- Drives a small air gripper both ways in a 6 mm bore, at up to 8 bar, with 1.9 mm of stroke. Up to 100 N from the rod at rest.
- Heights from the plug that closes the bore, on which the piston lands.
- Lower air inlet: 0.4 mm hole in the wall at 1.7, never to be covered. The bore is wider than 6 mm up to 2.9, so no seal may work below that.
- Seal: double-lip ring 6 x 4 x 1.8.
- Ring magnet: 5.5 x 3.5 x 2 mm, brittle, for switches outside.
- Rod, from above: a washer lies on the piston's top at 8.0, and the rod clamps it. Below the washer come a 2.18 mm pilot, 1 mm long, and an M2 thread from 2.0 to 4.8 mm deep.
- The piston is screwed on inside the bore, reached only from below, to 0.06 N m.
- 4,000 a year.

The piston rests on the plug right beside an air inlet, so its lower 2.2 mm is a boss of only 4.4 mm. Air reaches the ring-shaped face round it from the first moment. The seal groove starts at 3 mm, above the widened bore. It is 4 mm in diameter and 2 mm wide.

The lands are 5.8 mm and stay clear of the bore, so only the seal touches. The magnet is bonded over a 3.35 mm spigot, 2.2 mm long. That stands 0.2 mm above the 2 mm magnet, so the washer clamps aluminium and not the brittle ring.

A socket reamed to 2.2 mm centres the piston on the rod's pilot, with the M2 thread behind it. The thread hole is blind, so air cannot cross. A 1 mm slot in the boss takes a screwdriver. I turn it from 6061-T6 in one chucking, to keep lands and socket concentric, and hard anodise it with the socket and thread plugged. A layer of 25 µm, half of it growth, would narrow the socket by 0.025 mm, and the pilot has only 0.02 mm of play; the thread would bind too.

CAD program (CadQuery, mm):

```python
"""Piston."""

import math
import cadquery as cq

M2, M2_PITCH = 2, 0.4
DRILL_POINT = 140
REAM_SHORT = 0.6
LEAD_IN = 0.3  # chamfer where one piece enters another
SEAL_LEAD_ANGLE = 30
SEAL_LEAD_SLOPE = math.tan(math.radians(SEAL_LEAD_ANGLE))
SEAT_LEAD_RISE = LEAD_IN * SEAL_LEAD_SLOPE
EDGE_BREAK = 0.1
PISTON_SEAL_H = 1.8
SEAL_END_PLAY = 0.2
PISTON_D, PISTON_L = 5.8, 8  # the coated lands stay clear of the coated bore
BOSS_D, BOSS_L = 4.4, 2.2  # stops on the plug and keeps the lower port free
PISTON_GROOVE_D, PISTON_GROOVE_Z = 4, 3
PISTON_GROOVE_W = PISTON_SEAL_H + SEAL_END_PLAY
SPIGOT_D, SPIGOT_L = 3.35, 2.2  # the brittle magnet is bonded on, neither pressed nor clamped
SOCKET_D, SOCKET_L, SOCKET_SINK_D = 2.2, 1.2, 2.4  # reamed H7: centres the piston on the rod's pilot
THROAT_D, THROAT_L = 2.1, SOCKET_L + REAM_SHORT  # as drilled for the reamer
PISTON_THREAD_L, PISTON_DRILL_L = 5.5, 6.2
DRIVER_SLOT_W, DRIVER_SLOT_DEPTH = 1, 0.7


def point_length(d):
    return d / 2 / math.tan(math.radians(DRILL_POINT / 2))


seat_z, core = PISTON_L - SPIGOT_L, M2 - M2_PITCH
piston = (
    cq.Workplane("XZ")
    .polyline([
        (0, 0), (BOSS_D / 2 - EDGE_BREAK, 0), (BOSS_D / 2, EDGE_BREAK), (BOSS_D / 2, BOSS_L),
        (PISTON_D / 2 - EDGE_BREAK, BOSS_L), (PISTON_D / 2, BOSS_L + EDGE_BREAK),
        (PISTON_D / 2, PISTON_GROOVE_Z), (PISTON_GROOVE_D / 2, PISTON_GROOVE_Z),
        (PISTON_GROOVE_D / 2, PISTON_GROOVE_Z + PISTON_GROOVE_W),
        (PISTON_D / 2, PISTON_GROOVE_Z + PISTON_GROOVE_W),
        (PISTON_D / 2, seat_z - LEAD_IN), (PISTON_D / 2 - SEAT_LEAD_RISE, seat_z), (SPIGOT_D / 2, seat_z),
        (SPIGOT_D / 2, PISTON_L - LEAD_IN), (SPIGOT_D / 2 - EDGE_BREAK, PISTON_L),
        (core / 2, PISTON_L), (core / 2, PISTON_L - PISTON_DRILL_L),
        (0, PISTON_L - PISTON_DRILL_L - point_length(core)),
    ])
    .close()
    .revolve(360, (0, 0), (0, 1))
    .faces(">Z").workplane(origin=(0, 0, PISTON_L))
    .cskHole(SOCKET_D, SOCKET_SINK_D, 90, SOCKET_L)
    .faces(">Z").workplane(origin=(0, 0, PISTON_L))
    .hole(THROAT_D, THROAT_L)
    .faces(">Z").workplane(origin=(0, 0, PISTON_L))
    .hole(M2, PISTON_THREAD_L)
    .cut(cq.Workplane("XY").box(PISTON_D, DRIVER_SLOT_W, DRIVER_SLOT_DEPTH, centered=(True, True, False)))
)

result = piston
```
